The lid of a drone's battery tray is also its parcel shelf.

Datum: x from the centre line, y aft from the aircraft's middle, z from the tops of the front spacers.

- M3 fixings: four spacers at x ±46 and ±67, y -38; two threads at x ±26, y 101, on a bar at z +5.
- Rails over the battery's long edges, at x ±52.4 to ±54.9, have their tops at z -1.6 and may carry load.
- The pack, 109 mm wide with its top at z -3 and its front at y -33.5, slides in from behind. The rear has to stay open for it.
- Two foam pads, 10 x 20 mm, at x ±44, y -21, hold the pack down with 10 N each. They need a backing at z -1.6.
- A 2 kg parcel stands on 74 x 64 mm centred at x 25, y 43. At 3 g it weighs 59 N.
- The tray's outer walls, with their outer faces at x ±84 and y 107, end at z -9; those of the battery's bay, at x ±54.9 to ±55.9, end at z 5. Leg brackets stand at x ±85.5.
- Rain; 120 a year.

A wide, thin lid with ribs and seats at several heights suits powder-printed PA12. A mould this size wouldn't pay at 120 a year.

The skin is 1 mm thick, and 0.8 mm outside the loaded middle. A 14 mm skirt sheds rain 1 mm above the tray's walls, and is cut away at the rear for the pack.

The parcel decides the ribs. Four cross the bay under its footprint and stand on the rails. Each is 1 mm thick with a 5 mm flange, 7.6 mm deep with the skin. A quarter of 59 N at mid-span gives 15 x 109 / 4 = 410 N mm, about 10 MPa in the flange and about 1 mm of sag.

Two small seats, webbed to the inner front screws, back the foam pads. The front screw heads are sunk by 2.2 mm. The front edge has a notch 48 mm wide, with a 3 mm deep finger recess behind it. The 50 x 25 mm block beneath the recess has corners of only 2 mm radius, to keep rain out: the recess would cut past 7 mm front corners and leave a hole of about 3 x 1.8 mm through the lid at each, above the front of the pack.

The model, in FreeCAD:

```python
"""Tray cover. Modelled with z = 0 at its top face, 6 above the tops of the front spacers. The heights named below (TRAY_POST_TOP, COVER_TOP, BATTERY_Z, BAY_TOP) count from the tray's underside, 35 below those tops."""

import math

import FreeCAD as App
import Part
from FreeCAD import Vector

M3_CLEAR = 3.4
M3_HEAD_ROOM = 6.6
TRAY_WALL = 1
THIN_WALL = 0.8
TRAY_FRONT_POSTS, TRAY_REAR_POSTS = [(x, -38) for x in (-67, -46, 46, 67)], [(-26, 101), (26, 101)]
INNER_POSTS = TRAY_FRONT_POSTS[1:3]
TRAY_POST_TOP = 35
COVER_TOP = 41
COVER_SKIRT = 14
COVER_SINK = 2.2
COVER_OUTLINE = [(24, -35), (24, -58), (85, -58), (85, 108)]
BATTERY_SIZE, BATTERY_FRONT, BATTERY_Z, BATTERY_PLAY = (109, 145, 41), -33.5, -9, 0.4
BATTERY_REAR, BAY_X, BAY_TOP = BATTERY_FRONT + BATTERY_SIZE[1], BATTERY_SIZE[0] / 2 + BATTERY_PLAY, BATTERY_Z + BATTERY_SIZE[2] + BATTERY_PLAY
COVER_RIBS = (14, 33, 52, 71)
BAY_PAD = (10, 20, 2)
BAY_PAD_ROOM = 1.4
TOP_PADS = [(-44, -21), (44, -21)]
PAD_SIZE, PAD_AT = (74, 64, 3), (25, 43)


def both_sides(half):
    """A whole outline from its +x half."""
    return half + [(-x, y) for x, y in reversed(half)]


def inset(outline, by):
    """An anticlockwise outline with every side moved inward."""
    corners = [Vector(x, y, 0) for x, y in outline]
    inward = [Vector(0, 0, 1).cross(b - a).normalize() for a, b in zip(corners, corners[1:] + corners[:1])]
    moved = [p + (m + n) * (by / (1 + m.dot(n))) for p, m, n in zip(corners, inward[-1:] + inward, inward)]
    return [(p.x, p.y) for p in moved]


def rounded(outline, radius, top, depth):
    """A block that hangs from z = top, its outline's square corners rounded."""
    corners = [Vector(x, y, top - depth) for x, y in outline]
    arcs = []
    for before, p, after in zip(corners[-1:] + corners, corners, corners[1:] + corners[:1]):
        u, v = (before - p).normalize(), (after - p).normalize()
        arcs.append((p + u * radius, p + (u + v) * (radius * (1 - math.sqrt(0.5))), p + v * radius))
    edges = []
    for arc, following in zip(arcs, arcs[1:] + arcs[:1]):
        edges.append(Part.Arc(*arc).toShape())
        edges.append(Part.LineSegment(arc[2], following[0]).toShape())
    return Part.Face(Part.Wire(edges)).extrude(Vector(0, 0, depth))


def rectangle(length, width, y):
    """An outline centred on (0, y)."""
    return both_sides([(length / 2, y - width / 2), (length / 2, y + width / 2)])


def box(length, width, height, x, y, z):
    """A box centred on (x, y) that stands on z."""
    return Part.makeBox(length, width, height, Vector(x - length / 2, y - width / 2, z))


def hanging_cylinders(radius, height, places):
    return [Part.makeCylinder(radius, height, Vector(x, y, -height)) for x, y in places]


outline, seat = both_sides(COVER_OUTLINE), TRAY_POST_TOP - COVER_TOP

cover = rounded(outline, 3, 0, COVER_SKIRT)
cover = cover.makeChamfer(0.6, [e for e in cover.Edges if e.CenterOfMass.z > -0.01])
cover = cover.cut(rounded(inset(outline, THIN_WALL), 3 - THIN_WALL, -TRAY_WALL, COVER_SKIRT))

# thinner outside the bay
thinning = rounded(inset(outline, 2 * THIN_WALL), 2, -THIN_WALL, TRAY_WALL)
thinning = thinning.cut(box(2 * (PAD_AT[0] + PAD_SIZE[0] / 2), 300, 10, 0, 0, -5))
cover = cover.cut(thinning)

# the finger recess behind the notch; its block has tight corners, so that the cut leaves no holes at the front
cover = cover.fuse(rounded(rectangle(50, 25, -22), 2, 0, 3 + TRAY_WALL)).removeSplitter()
cover = cover.cut(rounded(rectangle(46, 32, -27), 6, 0, 3))

# the mouth of the battery's bay
cover = cover.cut(box(2 * (BAY_X + TRAY_WALL + BATTERY_PLAY), 20, COVER_SKIRT, 0, BATTERY_REAR, -TRAY_WALL - COVER_SKIRT))

depth, span = COVER_TOP - BAY_TOP - TRAY_WALL, 2 * (BAY_X - BATTERY_PLAY)
added = []
for y in COVER_RIBS:  # flanged ribs take the pad's load to the bay's rails: 1 of sag at 3 g, 1.4 over the battery
    added.append(box(span, TRAY_WALL, depth, 0, y, -depth))
    added.append(box(span, 5, TRAY_WALL, 0, y, -depth))
for x, y in TOP_PADS:  # seats for the pack's upper pads, webbed to the inner posts
    z = BATTERY_Z + BATTERY_SIZE[2] + BAY_PAD_ROOM - COVER_TOP
    added.append(box(BAY_PAD[0], BAY_PAD[1], TRAY_WALL, x, y, z))
    added.append(box(TRAY_WALL, BAY_PAD[1], depth, x, y, z))
    front = INNER_POSTS[0][1]
    added.append(Part.makeBox(TRAY_WALL, y - front, -seat, Vector(x - TRAY_WALL / 2, front, seat)))
added += hanging_cylinders(4.4, -seat, TRAY_FRONT_POSTS)
cover = cover.multiFuse(added).removeSplitter()

for hole in hanging_cylinders(M3_CLEAR / 2, -seat, TRAY_FRONT_POSTS + TRAY_REAR_POSTS):
    cover = cover.cut(hole)
for head in hanging_cylinders(M3_HEAD_ROOM / 2, COVER_SINK, TRAY_FRONT_POSTS):
    cover = cover.cut(head)

result = cover.removeSplitter()
Part.show(result)
```
